Two tong arms bring rivets to a riveting gun's nose; this is the lower one, drawn shut. Origin: its 3 mm hinge pin, parallel to the nose, at the rear face of a 6 mm wide fork. Give positions as ahead / in towards the nose / up.

- Nose axis: 53 in, 8.5 up. A mirrored arm works above that level.
- Rivet finger: 6.4 mm tenon, 14 ahead, seated 26 to 31 in; M4 screw from outside, 3.1 up.
- Roller screw, M3: -11.5 / 26.5 / 3.75.
- Spring posts, M3: -4.1 / 26.5 / -2 with 11 N, and 20.5 / 22 / 0 with 4 N, when open.
- Fork spacer: its underside, 5 up, stops the arm shut, and again at 25.5° open.

A fixed wedge, 5 mm thick, 23 to 28 in, spreads the arm 18° through the roller. The finger must repeat to a tenth or two. Clean indoor air; 600 a year.

Finger position depends on how truly hinge, tenon and stop lie to each other, so the arm is milled from one piece of stainless 303.

The main bar runs along the nose, 40 mm long and 9 by 9.4 mm in section. A lug 5.9 mm thick, 0.1 mm less than the fork, reaches out to the hinge, where it has a 4.8 mm radius round a 3.03 mm hole, and ends in a heel 7 mm beyond the hole's centre, whose corner meets the spacer at 25.5° open. Its straight upper edge lands on the spacer, which sets the shut position.

A slot 6.46 mm wide and 5 mm deep takes the finger's tenon and locates it along the nose. The slot is open above and below, so only the M4 screw's grip holds the finger's height, and its 4.3 mm hole leaves 0.15 mm of play each way. The height is therefore set on a gauge pin in the nosepiece before the screw is tightened.

Behind the fork the bar is thinned to 4.5 mm, which makes room for roller and wedge, and one rear edge is chamfered 2 mm to pass the wedge. A small rounded ear there carries the rear spring post. Open, the springs turn the arm with about 11 × 16 + 4 × 17 = 244 N·mm, little for this section; stiffness and threads decide the size.

The model, in build123d:

```python
"""Lower arm, drawn shut: the upper arm, mirrored.

x runs ahead, y in and z up, with y = z = 0 on the nose axis. The brief's origin, on the hinge pin, is at (63.5, -53, -8.5) here.
"""

import math
from build123d import *

PIVOT_Y, PIVOT_W = -53, 8.5
RAIL_U = (-103, 60)
CARRIAGE_U = RAIL_U[1]
PLATE_T = 3.5
LUG_GAP = 6
SPACER_HALF = 3.5
FORK_U = CARRIAGE_U + PLATE_T
CARRIAGE_Y = (-60, -37)
ARM_U, ARM_Y, ARM_W, ARM_LUG_R, TAIL_Y, TAIL_U = (48, 88), (-31, -22), (1.6, 11), 4.8, -26.5, FORK_U + 0.05
TENON_U = (74.3, 80.7)
TENON_Y = -27
JAW_BOLT_W = 5.4
JAW_BOLT_U = sum(TENON_U) / 2
POST_U = 84
POST_W = 8.5
SPARE_HOLE_U = 72
ANCHOR_U = 59.4
ANCHOR_W = 10.5
ANCHOR_EAR = 2.6
ROLLER_U = 52
ROLLER_W = 4.75


def hole(at, along, d, depth):
    """The room of a flat-ended hole."""
    return Solid.make_cylinder(d / 2, depth, Plane(at, z_dir=along))


def inside_corners(sketch):
    """The corners of a sketch's outline in which a cutter leaves its radius."""
    face = sketch.faces()[0]
    probes = [Vector(0.05 * math.cos(k * math.pi / 12 + 0.1), 0.05 * math.sin(k * math.pi / 12 + 0.1)) for k in range(24)]
    return [v for v in face.outer_wire().vertices() if sum(face.is_inside(Vector(v) + p) for p in probes) > 13]


def side_plane(y):
    """A sketch plane in x and z at that y; it extrudes toward -y."""
    return Plane.XZ.offset(-y)


def make_upper_arm():
    (rear, front), (outer, inner), (low, high) = ARM_U, ARM_Y, ARM_W
    with BuildPart() as arm:  # drawn shut
        with BuildSketch(Plane.XY.offset(low)):
            Polygon((rear, TAIL_Y), (TAIL_U, TAIL_Y), (TAIL_U, outer), (front, outer), (front, inner), (TENON_U[1] + 0.03, inner), (TENON_U[1] + 0.03, TENON_Y),
                    (TENON_U[0] - 0.03, TENON_Y), (TENON_U[0] - 0.03, inner), (rear, inner), align=None)
        extrude(amount=high - low)
        chamfer(arm.edges().filter_by(Axis.Y).group_by(Axis.X)[0].sort_by(Axis.Z)[0], 2)  # clears the wedge
        with BuildSketch(side_plane(inner)) as ear:  # for the rear spring's post
            with Locations(((rear + TAIL_U) / 2, high)):
                Rectangle(TAIL_U - rear, 4, align=(Align.CENTER, Align.MAX))
            with Locations((ANCHOR_U, ANCHOR_W)):
                Circle(ANCHOR_EAR)
            fillet(inside_corners(ear.sketch_local), 1.6)
        extrude(amount=inner - TAIL_Y)
        with BuildSketch(Plane.YZ.offset(TAIL_U)) as lug:
            Polygon((CARRIAGE_Y[0], PIVOT_W - 2.2), (PIVOT_Y, PIVOT_W - 2.2), (PIVOT_Y + 9, SPACER_HALF), (outer, SPACER_HALF), (outer, high), (PIVOT_Y, high), (CARRIAGE_Y[0], PIVOT_W + 0.5), align=None)
            with Locations((PIVOT_Y, PIVOT_W)):
                Circle(ARM_LUG_R)
            fillet(inside_corners(lug.sketch_local), 2.6)
            with Locations((PIVOT_Y, PIVOT_W)):
                Circle(3.03 / 2, mode=Mode.SUBTRACT)
        extrude(amount=LUG_GAP - 0.1)
        for u, w, d in ((ROLLER_U, ROLLER_W, 3), (JAW_BOLT_U, JAW_BOLT_W, 4.3), (POST_U, POST_W, 3), (ANCHOR_U, ANCHOR_W, 3), (SPARE_HOLE_U, POST_W, 2.5)):
            add(hole((u, outer, w), (0, 1, 0), d, inner - outer), mode=Mode.SUBTRACT)
    return arm.part


with BuildPart() as arm:
    add(mirror(make_upper_arm(), Plane.XY, mode=Mode.PRIVATE))

result = arm.part
```
